Design the cup that holds an optical encoder on the back of a motor brake. The brake's back, up to about 113 °C, is zero; measure rearward. Angles are from the emitter, anticlockwise seen from the rear.

The brake has a 26.5 mm bore and three M3 threads on a 38 mm circle at 90°, 210° and 330°. A 12 mm shaft passes through, and a 12 x 22 x 5 lip seal must keep brake dust out.

The code disc, 37 mm across, turns from 8.3 to 9.3, on a 14 mm hub that starts at 2. Below it, at 15.5 mm radius, stands a 4.7 mm emitter, 4.6 mm high, with a 2 x 4 mm pin header at 22 mm.

The round board, 53.6 mm, lies at 11.3 and closes the cup. It has two 2 mm dowels at 23.5 mm radius, 60° and 240°, and three 2.2 mm self-tapping screws on a 46 mm circle at 30°, 150° and 270°. The board's sensor must stay within 0.05 mm of the disc's track. Annual need: 20,000.

Heat and accuracy choose the material: PPS-GF40 stays stiff and stable at 113 °C. Moulding forms the cup, posts and emitter socket, but cannot hold 0.05 mm by itself. So the pilot, pads and seal seat are turned in one holding, and the dowel holes are reamed from the pilot.

The pilot is 26.48 mm, 0.01 mm a side smaller than the brake's bore. The lip seal sits inside it, so it takes no height from the optics. Three pads of 6.4 mm hold the floor 0.8 mm off the hot brake.

The cup is 54 mm across with a wall of 1.6 to 1.9 mm and a 2 mm floor. Posts for dowels and screws merge into the wall and leave the disc at least 1.7 mm. The emitter's socket puts its lens 0.9 mm below the disc.

The part in build123d (millimetres):

```python
"""Encoder base. Pilot, pads and seal seat are turned in one holding, and the board's dowel holes are reamed from the pilot."""

import math
from build123d import *

DRAFT, CORE_DRAFT = 1.5, 3
MOULD_DRAFT = 1
LEAD = 0.5  # lead-in chamfers
DUST_SEAL = (12, 22, 5)  # shuts the encoder off from the brake; its light lip has no spring, and points to the brake
DOWEL_D = 2
DOWEL_PRESS = 0.02
FINE_DRAFT = 0.5
BRAKE_BORE = 26.5
TRIO = (30, 150, 270)  # angles of the board's screws
BETWEEN = (90, 210, 330)  # and of those that hold the base on the brake
BASE_D, BASE_FLOOR, BASE_WALL, BASE_H, BASE_BORE = 54, 2, 1.8, 10.5, 16
BASE_GAP, BASE_PAD_D = 0.8, 6.4  # three pads keep the floor off the brake's warm back
BASE_BOSS_H, BASE_PLAY, BASE_STOCK = 5.5, 0.02, 0.2
BASE_PCD = 38
BOARD_PCD = 46
BOARD_DOWEL_DEEP = 4
BOARD_DOWEL_AT = 23.5
BOARD_DOWEL_ANGLE = 60
POST_D, POST_PILOT = 5.4, 1.8
TRACK_R = 15.5
EMITTER_D = 4.7
EMITTER_SOCKET_H = 2
HEADER_AT = 22
HEADER_PITCH = 2
HEADER_SUNK = 0.5


def polar(radius, angle):
    return radius * math.cos(math.radians(angle)), radius * math.sin(math.radians(angle))


def turn(point, angle):
    c, s = polar(1, angle)
    return point[0] * c - point[1] * s, point[0] * s + point[1] * c


def lean(length, angle):
    """What a wall of that length gives way at that draft."""
    return length * math.tan(math.radians(angle))


def ring_of(points, count):
    return [turn(p, 360 * k / count) for k in range(count) for p in points]


POSTS = [polar(BOARD_PCD / 2, a) for a in TRIO]
BASE_BOLTS = [polar(BASE_PCD / 2, a) for a in BETWEEN]
BOARD_DOWELS = ring_of([polar(BOARD_DOWEL_AT, BOARD_DOWEL_ANGLE)], 2)


def flat(corners, plane=Plane.XY):
    """A sketch through corners (x, y) or (x, y, radius)."""
    with BuildSketch(plane) as sketch:
        Polygon(*[c[:2] for c in corners], align=None)
        for radius in {c[2] for c in corners if len(c) > 2}:
            spots = [c[:2] for c in corners if c[2:] == (radius,)]
            fillet([v for v in sketch.vertices() if any(math.dist((v.X, v.Y), s) < 1e-4 for s in spots)], radius)
    return sketch.sketch


def section(points):
    """A half section (radius, z), to be revolved about z."""
    return flat(points, Plane.XZ)


def drill_hole(diameter, depth, point=140):
    """Half section of a blind hole from z = 0 down, with the drill's point."""
    r = diameter / 2
    return section([(0, 0), (r, 0), (r, -depth), (0, -depth - lean(r, 90 - point / 2))])


STANDING = (Align.CENTER, Align.CENTER, Align.MIN)
HANGING = (Align.CENTER, Align.CENTER, Align.MAX)
FLIP = Rot(180, 0, 0)


def core_pin(diameter, length, draft=DRAFT):
    """A tapered pin of the die, standing on z = 0 with its thick end."""
    with BuildPart() as pin:
        Cone(diameter / 2, diameter / 2 - lean(length, draft), length, align=STANDING)
    return pin.part


def tube(outside, bore, length):
    with BuildPart() as ring:
        Cylinder(outside / 2, length, align=STANDING)
        Hole(bore / 2)
    return ring.part


BASE_PILOT_R, DUST_SEAT_R, DUST_SEAL_TO = (BRAKE_BORE - BASE_PLAY) / 2, DUST_SEAL[1] / 2, DUST_SEAL[2] - BASE_BOSS_H
BASE_PILOT = [(BASE_PILOT_R - LEAD, -BASE_BOSS_H), (BASE_PILOT_R, LEAD - BASE_BOSS_H), (BASE_PILOT_R, -BASE_GAP), (BASE_D / 2, -BASE_GAP)]
DUST_SEAT = [(DUST_SEAT_R + 0.2, -BASE_BOSS_H), (DUST_SEAT_R, LEAD - BASE_BOSS_H), (DUST_SEAT_R, DUST_SEAL_TO), (BASE_BORE / 2, DUST_SEAL_TO)]


def encoder_base_moulding():
    """z = 0 is the floor's underside."""
    with BuildPart() as base:
        with BuildSketch():
            Circle(BASE_D / 2)
        extrude(amount=BASE_H, taper=MOULD_DRAFT)
        with BuildSketch(Plane.XY.offset(BASE_H)) as room:
            Circle(BASE_D / 2 - BASE_WALL)
            with PolarLocations(BOARD_PCD / 2 + 2, len(TRIO), TRIO[0]):
                SlotCenterToCenter(4, POST_D, mode=Mode.SUBTRACT)
            with PolarLocations(BOARD_DOWEL_AT + 2, len(BOARD_DOWELS), BOARD_DOWEL_ANGLE):
                SlotCenterToCenter(4, 2 * DOWEL_D, mode=Mode.SUBTRACT)
            fillet([v for v in room.vertices() if math.hypot(v.X, v.Y) > BASE_D / 2 - BASE_WALL - 0.01 and v.Y], 0.8)
        extrude(amount=BASE_FLOOR - BASE_H, taper=MOULD_DRAFT, mode=Mode.SUBTRACT)
        fillet(base.faces().filter_by(Plane.XY).sort_by(Axis.Z)[1].edges(), 0.5)
        # underneath, the pads and the boss that holds the seal in the brake's bore
        pilot, seat, give = BASE_PILOT_R + BASE_STOCK, DUST_SEAT_R - BASE_STOCK, lean(BASE_BOSS_H, MOULD_DRAFT)
        revolve(section([(0, 0), (pilot + give, 0), (pilot, -BASE_BOSS_H), (seat, -BASE_BOSS_H), (seat - give, DUST_SEAL_TO - BASE_STOCK), (0, DUST_SEAL_TO - BASE_STOCK)]), Axis.Z)
        with Locations(*[Pos(*p) * FLIP for p in BASE_BOLTS]):
            add(core_pin(BASE_PAD_D, BASE_GAP + BASE_STOCK, CORE_DRAFT))
        # the seats of the emitter and of its header
        with Locations((TRACK_R, 0, BASE_FLOOR)):
            add(tube(EMITTER_D + 2.6, EMITTER_D + 0.1, EMITTER_SOCKET_H))
        with Locations((HEADER_AT, 0, BASE_FLOOR)):
            Box(HEADER_PITCH + 0.1, 2 * HEADER_PITCH + 0.1, HEADER_SUNK, align=HANGING, mode=Mode.SUBTRACT)
        Hole(BASE_BORE / 2)
        with Locations(*[(*p, BASE_FLOOR) for p in BASE_BOLTS]):
            Hole(3.2 / 2, BASE_FLOOR + BASE_GAP + BASE_STOCK)
        with BuildSketch(Plane.XY.offset(BASE_H)):
            with Locations(*POSTS):
                Circle(POST_PILOT / 2 + 0.05)
        extrude(amount=BASE_FLOOR - BASE_H, taper=FINE_DRAFT, mode=Mode.SUBTRACT)
    return base.part


with BuildPart() as base:
    add(encoder_base_moulding())
    revolve(section([*BASE_PILOT, (BASE_D / 2, -BASE_BOSS_H)]), Axis.Z, mode=Mode.SUBTRACT)
    revolve(section([(0, -BASE_BOSS_H), *DUST_SEAT, (0, DUST_SEAL_TO)]), Axis.Z, mode=Mode.SUBTRACT)
    with Locations(*[(*p, BASE_H) for p in BOARD_DOWELS]):
        add(revolve(drill_hole(DOWEL_D - DOWEL_PRESS, BOARD_DOWEL_DEEP + 1, point=118), Axis.Z, mode=Mode.PRIVATE), mode=Mode.SUBTRACT)

result = base.part
```
